The removable bin of a floor robot holds dust in front and at least 120 ml of water behind, and this part shuts the water in for good. Heights are from the floor, x and y from the body's centre, rear toward +y. The bin is smoked polycarbonate with its top edges at z 64: side walls and rails from x ±97.4 to ±102, a cross wall at y 128.2 to 129.6, and a rear ledge of radius 160.3 to 161.6. The bay's roof is at z 66.6. The dust lid, hinged at y 75, ends at y 115, and its foam gasket at y 115.7, z 60 to 62. Its pivots and catches sit in pockets in the side walls, open at the top. A latch shaft 8.4 across passes at (0, 135), inside a tube of the bin that stands in the water chamber, 11.9 across with a bore of 8.7 at its top, which is also at z 64. A filler plug for a 10 mm hole in a 2 mm sheet goes at (50, 141), and a magnet 4 by 2 at (−13, 122), close under the roof. 50,000 a year.

The joint has to stay watertight for life, so the cover is welded, and it is polycarbonate because the bin is. It is a flat plate 2 thick, which suits the plug and leaves 0.6 mm under the bay's roof.

A flat underside on flat edges would have nothing to start the melt of an ultrasonic weld, and the seam couldn't be relied on to hold water. So the underside has a ridge 0.5 high and 0.6 wide at its foot: in a closed line over the middle of the ledge's seam and of the cross wall, in a ring 10.4 across round the shaft's hole, and along both side walls outside the pockets, where the welding jig must bear the rails from below. The ridge's 0.17 mm² of melt, spread over the ledge's 1.15 mm, makes a film 0.15 thick. The plate can end that much higher, which leaves 0.45 mm under the bay's roof.

The rear part covers the water chamber, and its edge, at a radius of 161.45, lies on the ledge. Round the shaft's hole it is welded to the end of the tube, or the water would get out there. Two narrow strips run forward along the side walls and roof the pockets, so that the pivots stay in and the catches snap under the strips' edges.

Two ribs, 1.5 deep, drop in front of the cross wall with 0.1 mm of play and place the cover for welding. They stop it only toward the rear, so the welding jig must press it back against the wall. A deeper rib at y 115.4 reaches down to z 60.1; the lid's gasket overlaps it by 0.3 mm and seals as the lid shuts.

The magnet's pocket opens upward and is as deep as the plate, so a small pad underneath closes it. The holes for shaft and plug are 9 and 10 across.

The part in FreeCAD (millimetres):

```python
"""Tank cover. Welded on the bin's walls and rear ledge: it shuts the water chamber, and roofs the seats of the lid's pivots and catches."""

import math

import FreeCAD as App
import Part
from FreeCAD import Vector

THIN = 2.0
DRAFT = 0.6
BIN_X = 99
BIN_FRONT = 71.4
BIN_TOP = 64
BIN_RAIL_W = 3
TANK_Y = 128
FILL_AT = (50, 141)
FILL_D = 10
LATCH_POST_Y = 135
TANK_R = 160.3
TANK_LAND = 1.3
TRAY_Z = (39, 60.6)
LID_REAR = 115
BIN_MAGNET = (-13, 122)
MAGNET_D = 4
MAGNET_T = 2
RIDGE_W = 0.6  # the ridge that starts the melt of the ultrasonic weld
RIDGE_H = 0.5
RIDGE_DRAFT = 27  # brings it nearly to a point


def rect(x0, x1, y0, y1, z0, z1, draft=0):
    """The rectangle at z0, extruded to z1 and narrowing on its way by the draft."""
    if not draft:
        return Part.makeBox(x1 - x0, y1 - y0, abs(z1 - z0), Vector(x0, y0, min(z0, z1)))
    wires = []
    for z in (z0, z1):
        i = abs(z - z0) * math.tan(math.radians(draft))
        corners = [(x0 + i, y0 + i), (x1 - i, y0 + i), (x1 - i, y1 - i), (x0 + i, y1 - i)]
        wires.append(Part.makePolygon([Vector(x, y, z) for x, y in corners + corners[:1]]))
    return Part.makeLoft(wires, True, True)


def disc(d, place, z0, z1, draft=0):
    """The circle at z0, extruded to z1 and narrowing on its way by the draft."""
    height = abs(z1 - z0)
    base = Vector(place[0], place[1], z0)
    axis = Vector(0, 0, 1 if z1 > z0 else -1)
    if not draft:
        return Part.makeCylinder(d / 2, height, base, axis)
    return Part.makeCone(d / 2, d / 2 - height * math.tan(math.radians(draft)), height, base, axis)


def ring_ridge(d, place):
    """A round welding ridge, drafted on both flanks."""
    outer = disc(d + RIDGE_W, place, BIN_TOP, BIN_TOP - RIDGE_H, RIDGE_DRAFT)
    return outer.cut(disc(d - RIDGE_W, place, BIN_TOP, BIN_TOP - RIDGE_H, -RIDGE_DRAFT))


def paired(shape):
    """A shape and its mirror image on the other side."""
    return [shape, shape.mirror(Vector(0, 0, 0), Vector(1, 0, 0))]


opening = BIN_X - 1.6
top = BIN_TOP + THIN
cover = rect(-BIN_X - BIN_RAIL_W, BIN_X + BIN_RAIL_W, BIN_FRONT, 200, BIN_TOP, top)
cover = cover.common(disc(2 * (TANK_R + TANK_LAND) - 0.3, (0, 0), BIN_TOP, top))
cover = cover.cut(rect(-opening, opening, 0, LID_REAR + 0.4, BIN_TOP - 1, top + 1))

ribs = paired(rect(10, 85, TANK_Y - 1.3, TANK_Y + 0.05, BIN_TOP, BIN_TOP - 1.5))  # locating ribs
wall = rect(0.2 - opening, opening - 0.2, LID_REAR + 0.4, LID_REAR + 2, BIN_TOP, TRAY_Z[1] - 0.5, DRAFT)  # the lid's gasket wipes it
boss = disc(MAGNET_D + 3, BIN_MAGNET, BIN_TOP, BIN_TOP - 1.2, DRAFT)

# Welding ridge: over the ledge, then round the shaft's hole, over the cross wall and along the side walls
seam, post = 2 * TANK_R + TANK_LAND - 0.15, (0, LATCH_POST_Y)
ledge = ring_ridge(seam, (0, 0)).common(rect(-BIN_X, BIN_X, TANK_Y, 200, BIN_TOP + 1, BIN_TOP - 1))
ring = ring_ridge(10.4, post)
cross = rect(-96.6, 96.6, TANK_Y + 0.6, TANK_Y + 0.6 + RIDGE_W, BIN_TOP, BIN_TOP - RIDGE_H, RIDGE_DRAFT)  # its ends run into the ledge's ridge
sides = paired(rect(BIN_X + 1.2, BIN_X + 1.2 + RIDGE_W, BIN_FRONT + 1, 118, BIN_TOP, BIN_TOP - RIDGE_H, RIDGE_DRAFT))
cover = cover.multiFuse(ribs + [wall, boss, ledge, ring, cross] + sides).removeSplitter()

cover = cover.cut(disc(MAGNET_D + 0.1, BIN_MAGNET, top, top - MAGNET_T))
cover = cover.cut(disc(9, post, BIN_TOP, top))
cover = cover.cut(disc(FILL_D, FILL_AT, BIN_TOP, top))

result = cover.removeSplitter()
Part.show(result)
```
